At the rear of a servo motor, this cover closes the encoder's chamber and carries the signal socket. Measure from its joint face, rearward, and from the shaft axis.

- Rear shield: a 0.8 mm gasket lies at the joint; a rim of Ø70.4 reaches 1.7 mm into the cover; M4 threads on Ø86, at 59° and every 90° from the right, seen from behind.
- Inside: board and wiring fill Ø54 to a depth of 42 mm.
- Socket: points up, axis at 21.2 mm, seat 53 mm above the shaft axis. Flange 38 square, four M3 screws 30 apart, body Ø24 reaching 6 mm below the flange, wires below that.
- A warning label, 34 × 24, goes on the rear face.
- IP65 with coolant and oil mist. The load is a cable plug pushed on and pulled off by hand.
- 10,000 a year.

A cup with a side boss suits die casting in A380: the die opens along the shaft, and one slide cores the socket's hole. The foot and the socket's seat are then milled flat for their gaskets.

The cup is Ø76 with 2.5 mm walls and 1.4° of draft. Inside it is 46 mm deep, which leaves 4 mm behind the wires. Its bore passes the shield's rim with 0.3 mm all round.

IP65 rules out socket threads that break through. Two ledges inside the boss leave 9 mm of metal for the M3 holes, which are drilled 7.2 deep. Between the ledges the roof is only 4 mm.

The foot is 8 mm thick and 82 across, with its corners set back. One M4 screw lies close to the boss, so a scallop along the boss lets the driver down to it. Fins and pads stand round the cup and stop short of the rear face, where a dish 0.6 deep takes the label.

The model, in CadQuery:

```python
"""Encoder cover. z runs rearward from the joint face, along the shaft axis, and y points up."""

from math import cos, hypot, radians, sin, sqrt, tan
import cadquery as cq

FLANGE_T, HOUSING_L, REAR_T, COVER_L = 14, 165, 12, 49.2
REAR_X = FLANGE_T + HOUSING_L
BACK_X = REAR_X + REAR_T
SCREW_ANGLE = 59
COVER_SCREW_R = 43
CLEARANCE = {3: 3.4, 4: 4.5, 6: 6.6}
PITCH = {3: 0.5, 4: 0.7, 6: 1}
STOCK, EDGE_BREAK = 0.5, 0.3
DRAFT, CORE_DRAFT = 1, 2
GASKET_GAP = 0.8
COVER_X = BACK_X + GASKET_GAP
CUP_R, CUP_WALL, CUP_DRAFT, CUP_EDGE = 38, 2.5, 1.4, 2
DISH_R, DISH_DEPTH = 32.3, 0.6
FOOT_HALF, FOOT_FACE_HALF, FOOT_RECESS, FOOT_T = 41, 27, 31, 8
COVER_FINS, COVER_FIN_W, COVER_FIN_TIP, COVER_FIN_L, FIN_DRAFT = (14, -14, -19.7, -25.3), 2.6, 40.6, 41.5, 0.6
PAD_W, FIN_BLEND = 18, 0.6
BOSS_HALF, BOSS_TOP, SCALLOP_R = 20.5, 53, 4.4
BOSS_ROOF, LEDGE_HALF, LEDGE_T, BOSS_THREAD, BOSS_DRILL = 4, 12.2, 9, 6, 7.2
SIGNAL_X = 213
SOCKET_HOLES = 30
SOCKET_HOLE = 25
SOCKET_MOUTH = 26.4


def polar(r, angle):
    return r * cos(radians(angle)), r * sin(radians(angle))


def slope(angle):
    return tan(radians(angle))


def four(r, angle):
    return [polar(r, angle + 90 * k) for k in range(4)]


def grid(dx, dy):
    return [(i * dx / 2, j * dy / 2) for i, j in ((1, 1), (-1, 1), (-1, -1), (1, -1))]


COVER_SCREWS = four(COVER_SCREW_R, SCREW_ANGLE)
SOCKET_SCREWS = grid(SOCKET_HOLES, SOCKET_HOLES)


def recessed_square(half, face_half, recess, corner):
    """A square whose corners are set back."""
    points = []
    side = [(half, -face_half), (half, face_half), (recess, face_half), (face_half, recess)]
    for _ in range(4):
        points += side
        side = [(-y, x) for x, y in side]
    return cq.Sketch().polygon(points + points[:1]).vertices().fillet(corner).reset()


def tapped_hole(d, thread, drill):
    """A blind tapped hole that runs from z = 0 downward, with the drill's point."""
    r = (d - PITCH[d]) / 2
    return (
        cq.Workplane("XZ")
        .polyline([(0, 0), (0, -drill - r * slope(20)), (r, -drill), (r, -thread), (d / 2, -thread), (d / 2, 0)])
        .close()
        .revolve(360, (0, 0, 0), (0, 1, 0))
    )


def on_cup(edge):
    """Whether the edge lies on the cup's drafted wall."""
    return all(
        abs(hypot(p.x, p.y) - CUP_R + (p.z + STOCK) * slope(CUP_DRAFT)) < 0.01
        for p in edge.positions([0, 0.5, 1])
    )


def joint(body, feature):
    """The edges above the joint face where a boss or fin meets the cup."""
    box = feature.val().BoundingBox()
    region = cq.selectors.BoxSelector((box.xmin, box.ymin, 0), (box.xmax, box.ymax, COVER_FIN_L + 0.1))
    return body.edges(region).filter(on_cup)


def cover_room():
    """The inside of the cup and of its boss, where two ledges keep the socket's threads blind"""
    room = (
        cq.Workplane(origin=(0, 0, -STOCK))
        .circle(CUP_R - CUP_WALL)
        .extrude(STOCK + COVER_L - DISH_DEPTH - CUP_WALL, taper=CUP_DRAFT)
        .faces(">Z")
        .edges()
        .fillet(1.5)
    )
    half, ledge_y, roof_y = BOSS_HALF - 2.2, BOSS_TOP - LEDGE_T, BOSS_TOP - BOSS_ROOF
    niche = (
        cq.Workplane(origin=(0, 0, -STOCK))
        .polyline([
            (-half, 0), (half, 0), (half, ledge_y), (LEDGE_HALF, ledge_y),
            (LEDGE_HALF, roof_y), (-LEDGE_HALF, roof_y), (-LEDGE_HALF, ledge_y), (-half, ledge_y),
        ])
        .close()
        .extrude(STOCK + COVER_FIN_L - 2.2, taper=CUP_DRAFT)
        .edges("not <Z")
        .fillet(0.8)
        .cut(cq.Solid.makeCone(SCALLOP_R + 1.8, SCALLOP_R + 2.9, COVER_FIN_L, cq.Vector(*COVER_SCREWS[0], -STOCK)))
    )
    return room.union(niche)


def cover_outside():
    """Cup, boss, fins and foot as one solid, with stock on the foot and on the boss."""
    boss = (
        cq.Workplane(origin=(0, (BOSS_TOP + 1) / 2, -STOCK))
        .rect(2 * BOSS_HALF, BOSS_TOP + 1)
        .extrude(STOCK + COVER_FIN_L, taper=0.8)
        .faces(">Z")
        .edges("|Y")
        .fillet(1.2)
    )
    cup = (
        cq.Workplane(origin=(0, 0, -STOCK))
        .transformed(rotate=(0, 0, -90))
        .circle(CUP_R)
        .extrude(STOCK + COVER_L, taper=CUP_DRAFT)
    )
    outside = joint(boss.union(cup), boss).sort(lambda e: e.Center().x).fillet(1.2)
    outside = outside.faces(">Z").edges().fillet(CUP_EDGE)
    outside = outside.cut(
        cq.Solid.makeCone(DISH_R - DISH_DEPTH, DISH_R, DISH_DEPTH, cq.Vector(0, 0, COVER_L - DISH_DEPTH))
    )
    # A scallop along the boss lets the driver reach the screw beside it
    outside = outside.cut(
        cq.Solid.makeCone(SCALLOP_R, SCALLOP_R + 0.7, COVER_L - FOOT_T, cq.Vector(*COVER_SCREWS[0], FOOT_T))
    )
    # A pad and four fins a side; on top the boss leaves room for one fin
    for side in range(4):
        for s, width in [(0, PAD_W), *[(s, COVER_FIN_W) for s in COVER_FINS]]:
            if side or abs(s) > BOSS_HALF:
                depth = COVER_FIN_TIP - sqrt(CUP_R**2 - s**2) + 4
                fin = (
                    cq.Workplane(origin=(s, COVER_FIN_TIP - depth / 2, -STOCK))
                    .rect(width, depth)
                    .extrude(STOCK + COVER_FIN_L, taper=FIN_DRAFT)
                    .edges("not <Z")
                    .fillet(0.5)
                    .rotate((0, 0, 0), (0, 0, 1), 90 * side)
                )
                outside = joint(outside.union(fin), fin).fillet(FIN_BLEND)
    foot = (
        cq.Workplane(origin=(0, 0, -STOCK))
        .placeSketch(recessed_square(FOOT_HALF, FOOT_FACE_HALF, FOOT_RECESS, 1))
        .extrude(STOCK + FOOT_T, taper=DRAFT)
        .faces(">Z")
        .edges()
        .fillet(0.3)
    )
    return outside.union(foot)


def cover_slide():
    """The core of the socket's hole"""
    r, length = SOCKET_HOLE / 2 + 0.3, BOSS_ROOF + 4
    return cq.Solid.makeCone(
        r, r - length * slope(CORE_DRAFT), length, cq.Vector(0, BOSS_TOP + 2, SIGNAL_X - COVER_X), cq.Vector(0, -1, 0)
    )


# The joint face and the socket's seat are machined flat
machined = cq.Workplane().box(100, 100, 60, centered=(True, False, False)).translate((0, BOSS_TOP - 100, 0))
cover = cover_outside().cut(cover_room()).cut(cover_slide()).intersect(machined)

foot_rim = cover.faces("<Z").val().outerWire().Edges()
seat_rim = [e for e in cover.faces(">Y").val().outerWire().Edges() if e.Center().z > EDGE_BREAK]
cover = cover.newObject(foot_rim + seat_rim).chamfer(EDGE_BREAK)

cover = (
    cover.copyWorkplane(cq.Workplane("XY").transformed(rotate=(180, 0, 0)))
    .pushPoints([(x, -y) for x, y in COVER_SCREWS])
    .cskHole(CLEARANCE[4], CLEARANCE[4] + 2 * EDGE_BREAK, 90, FOOT_T)
)

seat = cq.Workplane("ZX", origin=(0, BOSS_TOP, SIGNAL_X - COVER_X))
cover = cover.cut(
    cq.Solid.makeCone(SOCKET_MOUTH / 2, SOCKET_MOUTH / 2 - 1, 1, seat.plane.origin, cq.Vector(0, -1, 0))
)
socket_threads = seat.pushPoints(SOCKET_SCREWS).eachpoint(
    tapped_hole(3, BOSS_THREAD, BOSS_DRILL).val(), useLocalCoordinates=True
)
for hole in socket_threads.vals():
    cover = cover.cut(cq.Workplane(obj=hole))

result = cover
```
